Please design the pin that drives one leg of a motorised toy. It is fixed in a plastic crank wheel, and two wooden rods turn on it.

Datum is the wheel's back face, measuring outward. The wheel's bore is 2.9 mm and 5.1 mm deep. A spacer fills 5.1 to 10.1. The rods, with 3.15 mm eyes, lie at 10.3 to 13.3 and 13.5 to 16.5. A push-on collar, 1.9 mm bore and 3.8 mm long, must stop at 16.7. Behind the wheel there is 3.1 mm of room.

The factory fits the pin from the back. The builder later pushes the collar on with up to 52 N and can't support the pin from behind. With a leg held fast, a rod pulls sideways with 30 N. 40,000 a year.

The pin stands out from one side of the wheel, so I size it for bending at the boss. The outer rod's middle is 9.9 mm beyond it: 30 x 9.9 = 297 N mm, or 112 MPa on a 3 mm journal.

The journal runs 16.7 mm from the head, and its end stops the collar before it can clamp the rods. Beyond that the pin is 2 mm in diameter and ends 25 mm from the head, with a chamfered tip.

The head is 4.5 mm across and 0.9 mm high. It fits the space behind the wheel and sets the depth, but it can't resist the collar's push. Grip in the bore has to do that, so a knurl, drawn here as plain journal, is rolled over the full 5.1 mm. Cold heading from C10C wire forms head and shoulder without cutting.

CAD program (CadQuery, mm):

```python
"""Crank pin. Fast in the crank wheel; both rods turn on it."""

import cadquery as cq

PLY = 3  # basswood, sanded to 2.8 to 3.1
PIN_D = 2
JOURNAL_D = 3  # a leg's pins are thicker inside the links, and each collar is pushed home on that shoulder
END_PLAY = 0.2  # for each layer, set by the shoulder
LEAD_IN = 0.3
MOTOR_W = 18.8
SIDE_IN = MOTOR_W / 2
SIDE_OUT = SIDE_IN + PLY
CRANK_PIN_L = 25
PIN_HEAD_D, PIN_HEAD_H, SHOULDER_BREAK = 4.5, 0.9, 0.15
SPACER_L = 5
BRACKET_T = 5
PLATE_Y = SIDE_OUT + BRACKET_T + SPACER_L + END_PLAY
LINK_Y = PLATE_Y + PLY + END_PLAY
ROD_Y = LINK_Y + PLY + END_PLAY
OUTER_Y = ROD_Y + PLY + END_PLAY
CRANK_Y = 15.5
journal = OUTER_Y - CRANK_Y
length = CRANK_PIN_L

pin = (
    cq.Workplane("XY")
    .circle(JOURNAL_D / 2)
    .extrude(journal)
    .faces(">Z")
    .edges()
    .chamfer(SHOULDER_BREAK)
)
pin = pin.union(
    cq.Workplane("XY")
    .circle(PIN_D / 2)
    .extrude(length)
    .faces(">Z")
    .edges()
    .chamfer(LEAD_IN)
)
pin = pin.union(
    cq.Workplane("XY")
    .circle(PIN_HEAD_D / 2)
    .extrude(-PIN_HEAD_H)
    .faces("<Z")
    .edges()
    .fillet(0.3)
)

result = pin
```
